A control board with a radio sits above hot lamp ballasts in the base of a hospital machine. It needs a support that also screens it from them. Datum: the board's centre, y toward the machine's outside.

- Board: 150 × 54 mm, on M3 standoffs at x = ±70, y = ±22 mm.
- Support from below: two round pillars, 15.9 mm across with M6 threads, at (9, -2) and (9, 18) mm.
- The aerial lies at the board's outer edge, centred on x = -21 mm. Keep metal out from under it, over 35 mm along the edge and 12 mm inward.
- Load: 50 N when a plug is pressed on, at worst at a corner.
- Room: 156 × 56 mm about the datum, between the sockets of two ballasts and inside the round cover.
- Warm, dry air; 300 a year.

Both pillars stand near the middle, so pressing a plug on at the far corner bends the shelf like a diving board. The weakest section is beside the aerial's cut-out, where 40 mm of width is left. With 50 N at 69 mm, that sees 3,450 / (40 × 1.9² / 6) = 143 MPa. Stainless 304 carries this at 1.9 mm thickness, and needs no coating.

The plate has the board's own outline, 150 × 54 mm, so it screens the whole underside except at the aerial. There a notch 40 mm wide and 14 mm deep keeps the shelf's metal out from under the radio. The notch has 4 mm corners, so it does not start a crack.

It is a flat laser-cut piece with two 6.6 mm holes for the pillars and four 3.4 mm holes for the standoffs.

The part in FreeCAD (millimetres):

```python
"""Board shelf. Carries the main board, plugs upward, under the rear cover, and screens it from the ballasts"""

import FreeCAD as App
import Part
from FreeCAD import Vector

DECK_T = 1.9
CLEAR = {3: 3.4, 4: 4.5, 5: 5.5, 6: 6.6, 8: 9}
MAIN_BOARD = (150, 54)
AERIAL_X, AERIAL_NOTCH = -21, (40, 28, 4)  # the radio's aerial lies at the board's outer edge, over a notch in the shelf


def corners(x, y, z=0):
    return [Vector(a * x / 2, b * y / 2, z) for a in (-1, 1) for b in (-1, 1)]


SHELF_HOLES = [Vector(9, y, 0) for y in (-2, 18)]  # over the two pillars, which stand off the middle so that their screws clear a castor's arm under the machine's floor
MAIN_BOARD_HOLES = corners(MAIN_BOARD[0] - 10, MAIN_BOARD[1] - 10)


def rounded_plate(x, y, r, centre=Vector(0, 0, 0)):
    """Plate of the deck's thickness with rounded corners, centred in x and y."""
    plate = Part.makeBox(x, y, DECK_T, centre - Vector(x / 2, y / 2, 0))
    return plate.makeFillet(r, [e for e in plate.Edges if e.BoundBox.ZLength > DECK_T / 2])


def pierced(shape, holes):
    """Round holes through a plate: diameter and places of each kind."""
    return shape.cut([Part.makeCylinder(d / 2, DECK_T + 2, place - Vector(0, 0, 1)) for d, places in holes for place in places])


shelf = rounded_plate(*MAIN_BOARD, 3)
shelf = shelf.cut(rounded_plate(*AERIAL_NOTCH, centre=Vector(AERIAL_X, MAIN_BOARD[1] / 2, 0)))
shelf = pierced(shelf, [(CLEAR[6], SHELF_HOLES), (CLEAR[3], MAIN_BOARD_HOLES)])

result = shelf.removeSplitter()
Part.show(result)
```
